Trainees stand beside a belt drive and should see it turn without being able to touch it. Design the cover over the driving pulley.

Datum: the spindle's axis, on top of the plate that carries the cover. The belt leaves toward +x.
- Pulley: flanges 70 mm across, from 10 to 30 mm up.
- Belt: two strands between 29.2 and 33 mm to either side of the axis, from 12.5 to 27.5 mm up.
- The driven pulley stands 270 mm away toward +x, on a plate of the same height that begins at x = 190. Its own cover begins at x = 220.
- A hand wheel above, 55 mm across, ends 81 mm up. It turns at 120 rpm, and is used only with the cover off.
- M4 threads in the plate at (-40, -62.5) and (40, 62.5), to be reached from above.
- The plate ends at x = ±80, y = -85 and +125.
- Sixty a year, with no money for a mould.

It has to be clear, and sixty a year won't pay for a mould, so I print it in clear resin and polish it. It is a plain box, 100 x 145 x 97 mm with 4 mm walls, open below, and two tunnels for the belt stand out from one side. They make the piece 268 mm long and 109 mm high, so it takes a large printer. Printed with its roof down, it needs support only under its two feet and the tunnels' roof.

The pulley's flanges keep 11 mm from the side walls, and the hand wheel 12 mm from the roof. On the belt's side there are two slits instead of one window. Each is 8 mm wide and 32 mm high, and with the belt in it about 2 mm stays free on either side, too little for a finger. They are open at the bottom, so the cover drops straight over the fitted belt. Under the belt that leaves 8 x 12.5 mm open, enough for a fingertip.

With the box alone, the belt could still be touched: between this cover and the driven pulley's, both strands would run bare for 170 mm, and one of them can draw a finger against its slit. So each strand runs on in a tunnel of its own, 12 mm wide inside, and one roof joins the two. They end 2 mm short of the driven pulley's cover, too little for a finger, and so shut off the slits of both covers.

Over the plates the tunnels are open below and keep 0.5 mm off, so that the cover stands on its own rim. Between the plates they reach 12 mm further down and narrow to a 7 mm slot, which lets the belt in when the cover is put on. The slot's inner edge lies 20.5 mm under the belt, and ISO 13857 asks for 20 mm behind a slot up to 8 mm wide. The tunnels are too narrow to polish inside, so the belt shows less clearly there than in the box.

Feet in two opposite corners take the M4 screws. An 8 mm hole in the roof over each lets screw and key down to it.

The part in OpenSCAD (millimetres):

```openscad
// Drive cover.

$fn = 96;
eps = 0.01;

clearance = 4.5;  // M4
key = 8;

fixture_w = 160;
slab = 12;
drive_x = -485;
chuck_x = -215;

// HTD 5M
pitch = 5;
teeth = 40;
land = 0.57;
belt_r = teeth * pitch / (2 * PI);
span = chuck_x - drive_x;

w = 100;
deep = 145;
wall = 4;
height = 97;
round_r = 1;
screws = [[-40, -62.5], [40, 62.5]];
slit = [8, 32];

// one tunnel round each strand; low is their underside between the two plates
tunnel_w = 12;
mouth = 7;
low = -slab;
lift = 0.5;
play = 2;
end = span - w / 2 - play;  // at the driven pulley's cover
plates = [fixture_w / 2 + play, span - fixture_w / 2 - play];

strand = belt_r - land;
top = slit[1];
near = strand - tunnel_w / 2 - wall;
far = strand + tunnel_w / 2 + wall;
run = [w / 2, end + 1];

// A box between the pairs of coordinates x, y and z.
module block(x, y, z) {
    translate([x[0], y[0], z[0]])
        cube([x[1] - x[0], y[1] - y[0], z[1] - z[0]]);
}

// An upright post with a domed top, for the rounded corners.
module post(r, h) {
    rotate_extrude() {
        square([r, h - r]);
        translate([0, h - r])
            intersection() {
                circle(r);
                square(r);
            }
    }
}

module shell() {
    difference() {
        hull()
            for (x = [-1, 1], y = [-1, 1])
                translate([x * (w / 2 - round_r), y * (deep / 2 - round_r), 0])
                    post(round_r, height);
        block([-w / 2 + wall, w / 2 - wall],
              [-deep / 2 + wall, deep / 2 - wall],
              [-eps, height - wall]);
    }
}

module tunnels() {
    difference() {
        union() {
            block([w / 2 - 1, end], [-far, far], [lift, top + wall]);  // both tunnels under one roof
            block(plates, [-far, far], [low, top + wall]);
        }
        block(run, [-near, near], [low - 1, top]);  // nothing runs between them
        // room for the strand, and the slot that lets it in from below
        for (y = [-strand, strand]) {
            block(run, [y - tunnel_w / 2, y + tunnel_w / 2], [low + wall, top]);
            block(run, [y - mouth / 2, y + mouth / 2], [low - 1, 0]);
        }
    }
}

difference() {
    union() {
        shell();
        tunnels();
        // feet
        for (p = screws)
            block([p[0] - 7, p[0] + 7], [p[1] - 7, p[1] + 7], [0, wall]);
    }

    // slits for the belt's two strands
    for (y = [-strand, strand])
        block([w / 2 - 2 * wall, w / 2 + 2 * wall],
              [y - slit[0] / 2, y + slit[0] / 2],
              [-eps, slit[1]]);

    // the feet's screws, and the key's way to them
    for (p = screws)
        translate(p) {
            translate([0, 0, -eps])
                cylinder(d = clearance, h = wall + 2 * eps);
            translate([0, 0, height - wall - eps])
                cylinder(d = key, h = wall + 2 * eps);
        }
}
```
